Close the underside of a robot vacuum's charging dock. Datum: middle of the dock's front edge, at floor level; y runs back.

The base above is a hollow ramp, open below at z 1. Its nose is solid back to y 7.5, where the hollow starts under a roof at z 2.6 that rises rearward. Inside it is 104.8 mm wide from y 13 to y 32, with front corners of 11.4 mm radius, widens to about 119 mm near y 67, and ends in an arc at y 84.7. A round-ended trough, 32 mm wide, fills the middle as far back as y 35.5.

At (±43, 59) and (±33, 74) the base has sleeves, 8 mm outside and 5.1 inside, ending at z 4.6. Within them, tower bosses for 2.2 mm screws end at z 4.7.

Two bronze contact leaves, 9 × 0.38 mm, lie at x ±23.5 with their undersides at z 5.62. Each is screwed up at y 63 and touches the robot at y 17, where it is pushed down 1.1 mm. It must answer with at least 1 N. Rubber feet go underneath. 100,000 a year.

Held only at its screw, each leaf is a 46 mm cantilever. It would give 7.2 mm per newton, so 1.1 mm would raise just 0.15 N. The sole therefore has a rib under each leaf at y 36. With the free length cut to 19 mm, the leaf gives about 1.04 mm per newton and presses with 1 N or more. The rib stands 0.2 mm into the leaf's path, so the leaf is always preloaded and can't rattle.

The rest is a flat ABS plate, 1.4 mm thick, following the base's inside with 0.25 mm of play, ending 0.5 mm short of the solid nose and cut out round the trough. Its plain underside takes the feet.

Four short sleeves rise to z 4.6 and meet those of the base. One set of screws through them into the tower clamps all three parts. The heads sink 2.2 mm from below, clear of the floor. Nothing is undercut, so an open-and-shut injection mould makes it.

CAD program (FreeCAD, mm):

```python
"""Dock sole."""

import math
import FreeCAD as App
import Part
from FreeCAD import Vector

DRAFT = 1
SMALL_CLEAR = 2.4
DOCK_FOOT = 1
RAMP_W = 108
RAMP_WAIST = 36
RAMP_HIGH = 10
DOCK_WALL = 1.6
TOWER_BACK = (62, 71)
TOWER_CROWN = 86
CASTER_BAY_W = 29
CASTER_BAY_L = 34
CONTACT_X = 23.5
CONTACT_W = 9
CONTACT_T = 0.38
LEAF_Z = 6
FULCRUM_Y, LEAF_PRELOAD = 36, 0.2  # a rib of the sole bends each leaf up
DOCK_SCREWS = [(side * x, y) for x, y in ((43, 59), (33, 74)) for side in (1, -1)]
SIDES = (-1, 1)  # left, right


def slope(angle):
    return math.tan(math.radians(angle))


def oblong(length, width, at, z):
    x, y = at
    return Part.makePolygon([
        Vector(x - length / 2, y - width / 2, z),
        Vector(x + length / 2, y - width / 2, z),
        Vector(x + length / 2, y + width / 2, z),
        Vector(x - length / 2, y + width / 2, z),
        Vector(x - length / 2, y - width / 2, z),
    ])


def rib(length, width, at, z0, z1, draft=DRAFT):
    """An oblong at z0, extruded to z1 and narrowing that way by the draft."""
    shrink = 2 * (z1 - z0) * slope(draft)
    return Part.makeLoft([oblong(length, width, at, z0), oblong(length - shrink, width - shrink, at, z1)], True, True)


def posts(points, diameter, z0, z1, draft=DRAFT):
    """Bosses or core pins from z0 to z1."""
    tip = diameter / 2 - (z1 - z0) * slope(draft)
    return [Part.makeCone(diameter / 2, tip, z1 - z0, Vector(x, y, z0)) for x, y in points]


def ramp_plate(inset, z0, z1):
    """The ramp's plan, drawn in by the inset, from z0 to z1."""
    half, (bx, by) = RAMP_W / 2, TOWER_BACK
    bx, crown = bx + 0.5, TOWER_CROWN + 0.3
    flare = math.atan2(bx - half, by - RAMP_WAIST)
    waist_x, waist_y = half - inset, RAMP_WAIST + inset * math.tan(flare / 2)
    end_y = crown + 5  # the sides run past the back, which trims them
    end_x = waist_x + (end_y - waist_y) * math.tan(flare)
    points = [(-end_x, end_y), (-waist_x, waist_y), (-waist_x, inset),
              (waist_x, inset), (waist_x, waist_y), (end_x, end_y), (-end_x, end_y)]
    plate = Part.Face(Part.makePolygon([Vector(x, y, z0) for x, y in points])).extrude(Vector(0, 0, z1 - z0))

    # the back is an arc through both tower corners and the crown
    rise = crown - by
    radius = (bx ** 2 + rise ** 2) / (2 * rise)
    back = Part.makeCylinder(radius - inset, z1 - z0, Vector(0, crown - radius, z0))
    plate = plate.common(back).removeSplitter().Solids[0]

    for low, high, corner in ((0, 10, 13 - inset), (30, 45, 30 + inset), (60, 80, 8 - inset)):
        upright = [e for e in plate.Edges
                   if abs(e.CenterOfMass.z - (z0 + z1) / 2) < 0.01 and low < e.CenterOfMass.y < high]
        plate = plate.makeFillet(corner, upright)
    return plate


def caster_bay(z0, z1):
    """The round-ended bay, open to the front."""
    r = (CASTER_BAY_W + 4.2) / 2
    tip = CASTER_BAY_L + 2.1
    a, b = Vector(-r, 0, z0), Vector(-r, tip - r, z0)
    c, d = Vector(r, tip - r, z0), Vector(r, 0, z0)
    wire = Part.Wire([
        Part.LineSegment(a, b).toShape(),
        Part.Arc(b, Vector(0, tip, z0), c).toShape(),
        Part.LineSegment(c, d).toShape(),
        Part.LineSegment(d, a).toShape(),
    ])
    return Part.Face(wire).extrude(Vector(0, 0, z1 - z0))


top = DOCK_FOOT + 1.4
sole = ramp_plate(DOCK_WALL + 0.25, DOCK_FOOT, top)
sole = sole.cut(Part.makeBox(160, 8, 4, Vector(-80, 0, DOCK_FOOT - 1)))
sole = sole.cut(caster_bay(DOCK_FOOT - 1, top + 1))

bosses = posts(DOCK_SCREWS, 7.6, top, DOCK_FOOT + 3.6)
ribs = [rib(CONTACT_W, 1.4, (side * CONTACT_X, FULCRUM_Y), top, LEAF_Z - CONTACT_T + LEAF_PRELOAD) for side in SIDES]
sole = sole.multiFuse(bosses + ribs).removeSplitter()

for head in posts(DOCK_SCREWS, 4.8, DOCK_FOOT, DOCK_FOOT + 2.2):
    sole = sole.cut(head)
for x, y in DOCK_SCREWS:
    sole = sole.cut(Part.makeCylinder(SMALL_CLEAR / 2, RAMP_HIGH - DOCK_FOOT, Vector(x, y, DOCK_FOOT)))

result = sole.removeSplitter()
Part.show(result)
```
